Air at up to 8.3 bar throws this piston down a 52 mm cylinder and a steel rod fixed to it drives the nail. Heights are from its underside, at the top of the stroke.

Requirements:
- Stroke 114 mm; seal with a stock 42.3 × 5 O-ring.
- The driver rod screws in from below: M10 × 1.5 stud, 16 mm long, with a 14 mm collar that tightens against the underside.
- A rubber buffer, 17 mm across, stops the piston at the top; its face is at 39. It is reached through a valve whose face is at 13 and whose 23 mm throat begins at 22.
- A rubber bumper stops it at the bottom, pressing on a ring from 22 to 37 mm diameter with 8.3 kN on average.
- Keep it light, as its mass adds to the recoil and to the blow on the bumper.
- 4,000 a year.

Low mass and a round shape point to 6061-T6, turned from bar. The disc is 51.8 mm across, 0.1 mm clear a side, and 12 mm high. That leaves 2.5 mm under the 6 mm ring groove and 3.5 mm over it, and ends 1 mm below the valve's face.

The groove's floor is 43.2 mm, so the 5 mm cord has (52 − 43.2) / 2 = 4.4 mm of room: about 12% squeeze, enough to seal and still slide.

A 16 mm boss rises to 39 mm. It passes the valve's throat with 3.5 mm a side and meets the buffer. It also gives the driver's thread its depth: tapped 18.5 mm and drilled 21.5 mm, so the 16 mm stud never bottoms and the collar pulls up tight. Drive force then goes through the collar's face.

The bumper's 8.3 kN spreads over 695 mm², 12 MPa on the underside.

The part in FreeCAD (millimetres):

```python
"""Piston, with z = 0 at its underside. Its boss takes the driver rod's thread and meets the rubber buffer.
PISTON_Z (the underside) and BOSS_TOP are heights above the tool's tip; only their difference is used."""

from math import radians, tan
import FreeCAD as App
import Part
from FreeCAD import Vector

BORE = 52
PISTON_Z = 297
PISTON_H = 12
PISTON_RING = 5.5
BOSS_D = 16
BOSS_TOP = 336
STUD_D = 10
STUD_PITCH = 1.5
SOCKET = (18.5, 21.5)


def turned(*corners):
    """A round solid from the (diameter, height) corners of its section."""
    points = [Vector(d / 2, 0, z) for d, z in corners]
    section = Part.Face(Part.makePolygon(points + points[:1]))
    return section.revolve(Vector(0, 0, 0), Vector(0, 0, 1), 360)


def groove(d, z, width):
    """An outside groove down to the diameter d, centred on z."""
    base = Vector(0, 0, z - width / 2)
    return Part.makeCylinder(d / 2 + 10, width, base).cut(
        Part.makeCylinder(d / 2, width, base)
    )


def drilled(d, depth, thread, thread_depth, point=140):
    """A blind hole up from z = 0, with the drill's point and its thread at the major diameter."""
    return turned(
        (0, 0),
        (thread, 0),
        (thread, thread_depth),
        (d, thread_depth),
        (d, depth),
        (0, depth + d / 2 / tan(radians(point / 2))),
    )


top, (tapped, deep) = BOSS_TOP - PISTON_Z, SOCKET
result = (
    turned(
        (0, 0),
        (BORE - 1.2, 0),
        (BORE - 0.2, 0.5),
        (BORE - 0.2, PISTON_H - 0.5),
        (BORE - 1.2, PISTON_H),
        (BOSS_D + 4, PISTON_H),
        (BOSS_D, PISTON_H + 2),
        (BOSS_D, top - 0.5),
        (BOSS_D - 1, top),
        (0, top),
    )
    .cut(groove(43.2, PISTON_RING, 6))
    .cut(drilled(STUD_D - STUD_PITCH, deep, STUD_D, tapped))
)
Part.show(result)
```
